A four-pole, three-phase, 60 Hz motor needs the iron core that holds its winding and carries its field. We need 20,000 a year.

- Housing: aluminium, bored 90 H7, with a shoulder of 87 mm bore against the core's front face. It yields at about 160 MPa.
- Grip: the core must not turn in the housing at 2.7 N·m, with the housing at 90 °C and the core at 100 °C.
- Rotor: 53.5 mm across and 60 mm long, level with the core at both ends, with a radial gap of 0.25 mm. Its sheets are 53.9 mm across before grinding.
- Winding: single layer, two slots per pole and phase. Each slot takes 210 wires of 0.355 mm inside 0.25 mm film, with copper filling at most half the slot.
- Coils are drawn in through the slot mouths, and film wedges then close the mouths from inside.

Four poles, three phases and two slots for each make 24 slots. The field alternates, so the core is a 60 mm stack of 0.5 mm M400-50A sheets, which keeps eddy currents small. They are stamped and interlocked in the die. The 54 mm bore yields the 53.9 mm rotor sheet, so one strip feeds both.

The teeth are 3.4 mm wide with parallel sides, so the flux is not pinched along them. Half a pole's flux returns behind the slots and needs 6 × 3.4 × (2/π)/2 = 6.5 mm; the ring there is 6.6 mm.

Each slot has about 50 mm². The copper takes 210 × 0.099 = 21 mm², a fill of about 0.41. The mouth is 2.2 mm wide, which leaves a lip of about 0.9 mm each side to hold the wedge.

The outside is 90.09 to 90.185 mm as stamped, 0.055 to 0.185 mm tight in the housing. Heat takes away about 0.05 mm, so the loosest fit needs a hot torque test.

CAD program (build123d, mm):

```python
"""Stator core."""

from math import copysign, cos, radians, sin, tan
from build123d import *

CORE_L = 60
CORE_D = 90
CORE_BORE = 54
SHRINK_FIT = 0.1
SLOTS, TOOTH_W, SLOT_MOUTH, SLOT_TOP, SLOT_CENTRE = 24, 3.4, 2.2, 28, 35.5
SLOT_LEAN = radians(180 / SLOTS)


def slot_radius(centre, inset):
    return centre * sin(SLOT_LEAN) - TOOTH_W / 2 - inset


def stator_slot(centre, inset, end):
    """What lies inset in a slot along +x between parallel teeth: round about radius centre, and square at radius end."""
    r = slot_radius(centre, inset)
    x, y = centre - r * sin(SLOT_LEAN), r * cos(SLOT_LEAN)
    half = y - (x - end) * tan(SLOT_LEAN)
    with BuildSketch() as slot:
        with BuildLine():
            Polyline((x, y), (end, half), (end, -half), (x, -y))
            ThreePointArc((x, -y), (centre + copysign(r, centre - end), 0), (x, y))
        make_face()
    return slot.sketch


with BuildPart() as core:
    with BuildSketch():
        Circle((CORE_D + SHRINK_FIT) / 2)
        Circle(CORE_BORE / 2, mode=Mode.SUBTRACT)
        with PolarLocations(0, SLOTS):
            add(stator_slot(SLOT_CENTRE, 0, SLOT_TOP), mode=Mode.SUBTRACT)
        with PolarLocations(CORE_BORE / 2, SLOTS):
            Rectangle(4, SLOT_MOUTH, mode=Mode.SUBTRACT)
    extrude(amount=CORE_L)

result = core.part
```
